Five cables leave the top of a robot's turntable through a gland. Its soft part must grip them, so that they twist only in their free length below, and must keep dust out. Gear grease may reach it.

It sits in a Ø64 bore, 7 mm deep, on a lip with a Ø54 hole. A steel ring with a Ø50 hole is screwed down on top until it meets the bore's rim.

Cables, from the bore's axis (x, y):

- Ø13 at (−16.0, 0.8)
- Ø7 at (−12.2, −14.6)
- Ø15 at (−3.1, 14.7)
- Ø7 at (14.3, 12.5)
- Ø26 at (6.7, −6.7)

The cables arrive with their plugs on. The joint swings ±170°. One per robot, 400 a year.

Squeezing does both jobs, gripping and sealing, so the piece is a thick rubber plate made too large for its seat. Nitrile stands the grease. Laser cutting from sheet needs no mould.

It is Ø65.6 for the 64 mm bore and 8 mm thick for the 7 mm depth. The screwed ring thus presses it by 12.5 %, while the bore presses it inward. Rubber keeps its volume, so it closes on the cables and bulges a little into the lip's and the ring's holes.

The five holes have the cables' own diameters, and need no undersize because the squeeze closes them. The thinnest web, between the Ø26 and Ø15 cables, is 3 mm. As the plugs are larger than the holes, the fitter slits the plate with a knife to lay the cables in.

The model, in FreeCAD:

```python
"""J1 cable seal."""

import math
import FreeCAD as App
import Part
from FreeCAD import Vector

HARNESS_D = 26
SQUEEZE = 1.6


def polar(radius, degrees, centre=(0, 0)):
    return centre[0] + radius * math.cos(math.radians(degrees)), centre[1] + radius * math.sin(math.radians(degrees))


BUNDLE_D = 45
J1_LEADS = tuple((polar((BUNDLE_D - d) / 2, angle), d) for angle, d in ((177, 13), (230, 7), (102, 15), (41, 7), (315, HARNESS_D)))  # place in the bundle and diameter
CABLE_BORE = 64
GLAND_RUBBER = 8


def five_hole_blank(seat, thickness):
    """A rubber plate for the five J1 cables; a seat of this diameter squeezes it on to them."""
    blank = Part.makeCylinder((seat + SQUEEZE) / 2, thickness)
    holes = [Part.makeCylinder(d / 2, thickness, Vector(*at, 0)) for at, d in J1_LEADS]
    return blank.cut(holes)


thickness = GLAND_RUBBER

result = five_hole_blank(CABLE_BORE, thickness)
Part.show(result)
```
